The control panel on top of a robotic mower frames the keypad, the height dial and the stop button and holds two of them down, in full sun and rain, on 50,000 machines a year. With x toward the tail from the rear axle and z from the ground, it stands on a lid at z 180 with screw bosses at (−262, ±69), (−195, ±69) and (−45, ±70), inside an opening from x −309 to 45 that is 124 mm wide. Through it come an 82 × 84 mm keypad at x −228, tilted 6.5° toward the nose, whose 2.5 mm flange pushes up with 50 N; a dial of 90 mm diameter at x −95, whose foot lies at z 208.5; and a 49 × 70 mm stop button from x −29 to 20, whose flange pushes up with 7 N. Under the panel the lid rises in a spine from x −278 to 22, 94 mm wide as far as x −30 and narrowing from there to 64 mm, which follows the keypad's slope and is level at z 200 from x −181 back.

Two forces lift this panel, 50 N from the keypad and 7 N from the button, and four of the six feet stand beside the keypad. Each of those carries about 12 N. The feet reach out past the side walls, so a driver gets at them from above. Each has a 2.5 mm sole and two gussets about 7 mm high at the wall. Two ribs cross the underside, ahead of the keypad and behind it, against bowing.

It is moulded in ASA for the sun, 2.5 mm thick. The top is level at z 212 and falls 6.5° ahead of x −150, in line with the keypad. The dial's hole is 92 mm, which leaves 1 mm all round. Water runs down the slope to a curved drain slot, 2.5 mm wide, behind the nose. A shallow groove frames the keypad, with a raised cheek on each side.

CAD program (CadQuery, mm):

```python
"""Console."""

import math
import cadquery as cq

THIN = 2.5  # covers and small mouldings
DRAFT = 1.0
FINE_DRAFT = 0.6  # ribs, bores and sliding faces
BIG_SCREW = 3.9  # thread-forming screws of the housing
CLEAR = {BIG_SCREW: 4.6}
CONSOLE_PLAN = [(-309, 51, 6), (-262, 61, 80), (-40, 62, 80), (2, 54, 40), (45, 28, 6)]
CONSOLE_GAP = 1.0
CONSOLE_Z = 212
CONSOLE_KNEE_X = -150  # ahead of this the top falls toward the nose
CONSOLE_SLOPE = 6.5
CONSOLE_BEVEL = (13, 11)  # width, height
CONSOLE_FEET = [(-262, 69), (-195, 69), (-45, 70)]
CONSOLE_FOOT = (19, 6.5, 8)  # its side, half distance of its gussets, and their height 12 mm inward of the screw, inside the side wall
CONSOLE_RIBS = [(-282, 186), (-179, 200.8)]  # across it, ahead of the keypad and behind: x, lower edge
CONSOLE_CHEEK = (-262, -200, -190, 44, 3)  # beside the keypad: x of its start, crest and end, inner y, height
DRAIN_SLOT = (-301, 70, 33, 2.5)  # across its nose: x in the middle, radius, half angle, width
DRAIN_STEP = (-287, 0.8)  # behind the slot: x, depth
KEYPAD_X = -228
KEYPAD = (82, 84, 14)  # length, width, corner
KEYPAD_GROOVE = 1.2  # round the keypad
STOP_PLAN = [(-29, 12, 30), (-26, 34, 5), (-4, 35, 20), (20, 21, 4)]
DIAL_X = -95
DIAL_FOOT_D = 90
LID_TOP_Z = 180


def tan(degrees):
    return math.tan(math.radians(degrees))


def sin(degrees):
    return math.sin(math.radians(degrees))


def polar(r, degrees):
    return r * math.cos(math.radians(degrees)), r * sin(degrees)


def both(points):
    """Each place and its mirror image on the other flank."""
    return [(x, side * y) for x, y in points for side in (-1, 1)]


def across(points, y0=-300, y1=300):
    """A side outline (x, z), drawn across the mower."""
    return cq.Workplane("XZ", origin=(0, y1, 0)).polyline(points).close().extrude(y1 - y0)


def along(points, x0, x1):
    """A cross outline (y, z), drawn along the mower."""
    return cq.Workplane("YZ", origin=(x0, 0, 0)).polyline(points).close().extrude(x1 - x0)


def rod(d, z0, z1, x=0.0):
    return cq.Workplane("XY", origin=(x, 0, z0)).circle(d / 2).extrude(z1 - z0)


def rib(x, y0, y1, root, tip, thick):
    """A straight rib across the mower from y0 to y1, drafted from its root."""
    less = 2 * abs(tip - root) * tan(FINE_DRAFT)
    return (
        cq.Workplane("XY", origin=(x, (y0 + y1) / 2, root))
        .rect(thick, y1 - y0)
        .workplane(offset=tip - root)
        .rect(thick - less, y1 - y0 - less)
        .loft(ruled=True)
    )


def sector(r0, r1, half, root, tip):
    """A curved rib of that size at its tip, half degrees to each side of +X."""
    wires = []
    for z, d in ((root, abs(tip - root) * tan(FINE_DRAFT)), (tip, 0)):
        inner, outer = (
            [polar(r, k * (half + math.degrees(d / r))) for k in (-1, 0, 1)]
            for r in (r0 - d, r1 + d)
        )
        wires.append(
            cq.Workplane("XY", origin=(0, 0, z))
            .moveTo(*outer[0])
            .threePointArc(outer[1], outer[2])
            .lineTo(*inner[2])
            .threePointArc(inner[1], inner[0])
            .close()
            .val()
        )
    return cq.Workplane(obj=cq.Solid.makeLoft(wires, True))


def shifted(points, offset):
    """A chain of points, each of its sides moved to the right by the offset."""
    points = [cq.Vector(p) for p in points]
    ways = [(b - a).normalized() for a, b in zip(points, points[1:])]
    moves = [cq.Vector(w.y, -w.x) * offset for w in ways]
    out = [points[0] + moves[0]]
    for p, u, v, m, n in zip(points[1:], ways, ways[1:], moves, moves[1:]):
        out.append(p + (m + n) * (1 / (1 + u.dot(v))))
    return [*out, points[-1] + moves[-1]]


def outline(plan, inset=0.0, z=0.0):
    """The whole outline of a plan with straight sides and round corners."""
    ring = [*plan, *((x, -y, r) for x, y, r in plan[::-1])]
    corners = shifted([p[:2] for p in (ring[-1], *ring, ring[0])], inset)[1:-1]
    arcs = []
    for k, (corner, (_, _, radius)) in enumerate(zip(corners, ring)):
        u, v = ((corners[j % len(ring)] - corner).normalized() for j in (k - 1, k + 1))
        half = math.degrees(u.getAngle(v)) / 2
        r = max(radius - inset, 0.5)
        corner = corner + cq.Vector(0, 0, z)
        arcs.append((
            corner + u * (r / tan(half)),
            corner + (u + v).normalized() * (r / sin(half) - r),
            corner + v * (r / tan(half)),
        ))
    edges = []
    for a, b in zip(arcs, [*arcs[1:], arcs[0]]):
        edges += [cq.Edge.makeThreePointArc(*a), cq.Edge.makeLine(a[2], b[0])]
    return cq.Wire.assembleEdges(edges)


def slab(plan, levels):
    """That outline lofted through levels (z, inset)."""
    return cq.Workplane(obj=cq.Solid.makeLoft([outline(plan, inset, z) for z, inset in levels], True))


def oblong(length, width, radius, x=0.0):
    return [(x - length / 2, width / 2, radius), (x + length / 2, width / 2, radius)]


def pad(length, width, radius, z0, z1, draft=DRAFT, x=0.0):
    """A rounded block or pocket of that size at z0, which narrows by its draft toward z1."""
    return slab(oblong(length, width, radius, x), [(z0, 0), (z1, abs(z1 - z0) * tan(draft))])


def console_top(x):
    """Height of the console's sloping top."""
    return CONSOLE_Z - (CONSOLE_KNEE_X - x) * tan(CONSOLE_SLOPE)


def console_profile(wall=0.0):
    """Side view of all that lies under the console's top."""
    line = [(-330, console_top(-330)), (CONSOLE_KNEE_X, CONSOLE_Z), (70, CONSOLE_Z)]
    top = [(p.x, p.y) for p in shifted(line, wall)]
    return [*top, (top[-1][0], 150), (top[0][0], 150)]


def console_body(wall=0.0):
    """The console as a solid, bevelled along its top; with wall, the room under it."""
    wide, high = CONSOLE_BEVEL
    foot = LID_TOP_Z - wall
    sides = slab(CONSOLE_PLAN, [(foot, CONSOLE_GAP + wall), (foot + 40, CONSOLE_GAP + wall + 40 * tan(DRAFT))])
    shrink = wall * math.hypot(wide, high) / high
    bevel = [
        (CONSOLE_Z - 6 * high, CONSOLE_GAP - 5 * wide + shrink),
        (CONSOLE_Z + 4, CONSOLE_GAP + wide + 4 * wide / high + shrink),
    ]
    level = slab([(-340, CONSOLE_PLAN[2][1], 30), *((x, y, r + 15) for x, y, r in CONSOLE_PLAN[2:])], bevel)
    sloping = slab(
        [(-400, CONSOLE_PLAN[1][1] + 0.5, 30), (100, CONSOLE_PLAN[1][1] + 0.5, 30)], bevel
    ).rotate((CONSOLE_KNEE_X, 0, CONSOLE_Z), (CONSOLE_KNEE_X, 1, CONSOLE_Z), -CONSOLE_SLOPE)
    top = across(console_profile(wall))
    if not wall:
        start, crest, end, y, tall = CONSOLE_CHEEK
        cheek = across([
            (start, console_top(start) - 0.2),
            (crest, console_top(crest) + tall),
            (end, console_top(end) - 0.2),
        ]).intersect(along([(y - 0.5, 195), (70, 195), (70, 215), (y + 0.5, 215)], start, end))
        top = top.union(cheek).union(cheek.mirror("XZ"))
    return sides.intersect(level).intersect(sloping).intersect(top)


length, width, corner = KEYPAD
side, apart, tall = CONSOLE_FOOT
sole = LID_TOP_Z + THIN
nose, radius, half, wide = DRAIN_SLOT
step_x, deep = DRAIN_STEP

foot = pad(side, side, 3, LID_TOP_Z, sole).translate((0, -3, 0))
gusset_side = along([(-12, LID_TOP_Z), (-12, sole + tall), (5, sole), (5, LID_TOP_Z)], -side, side)
for x in (-apart, apart):
    foot = foot.union(rib(x, -12, 5, sole - 1, sole + tall, 1.6).intersect(gusset_side))

room = console_body(THIN)
for x, z in CONSOLE_RIBS:
    room = room.cut(rib(x, -70, 70, console_top(x) - 1, z, 1.7))

slot = (
    sector(radius - wide / 2, radius + wide / 2, half, 200, 190)
    .rotate((0, 0, 0), (0, 0, 1), 180)
    .translate((nose + radius, 0, 0))
)
step = rod(2 * radius, 190, 200, nose + radius).intersect(
    across(
        [
            (nose - 1, console_top(nose - 1) - deep),
            (step_x, console_top(step_x) - deep),
            (step_x + 2 * deep, console_top(step_x) + deep),
            (nose - 1, 200),
        ],
        -radius * sin(half),
        radius * sin(half),
    )
)
screw_holes = (
    cq.Workplane("XY", origin=(0, 0, LID_TOP_Z))
    .pushPoints(both(CONSOLE_FEET))
    .circle(CLEAR[BIG_SCREW] / 2)
    .extrude(THIN)
)
keypad_groove = (
    slab(oblong(length, width, corner), [(-KEYPAD_GROOVE - 0.5, 0.5), (0.2, -KEYPAD_GROOVE - 0.2)])
    .rotate((0, 0, 0), (0, 1, 0), -CONSOLE_SLOPE)
    .translate((KEYPAD_X, 0, console_top(KEYPAD_X)))
)

console = console_body()
for x, y in both(CONSOLE_FEET):
    console = console.union(foot.rotate((0, 0, 0), (0, 0, 1), 180 if y < 0 else 0).translate((x, y, 0)))
console = (
    console.cut(room)
    .cut(screw_holes)
    .cut(slot)
    .cut(step)
    .cut(pad(length + 0.3, width + 0.4, corner, 190, 215, 0, KEYPAD_X + 0.15))
    .cut(keypad_groove)
    .cut(rod(DIAL_FOOT_D + 2, CONSOLE_Z - THIN - 0.5, CONSOLE_Z + 1, DIAL_X))
    .cut(slab(STOP_PLAN, [(CONSOLE_Z - THIN, -0.5), (CONSOLE_Z + 1, -0.6)]))
)

result = console
```
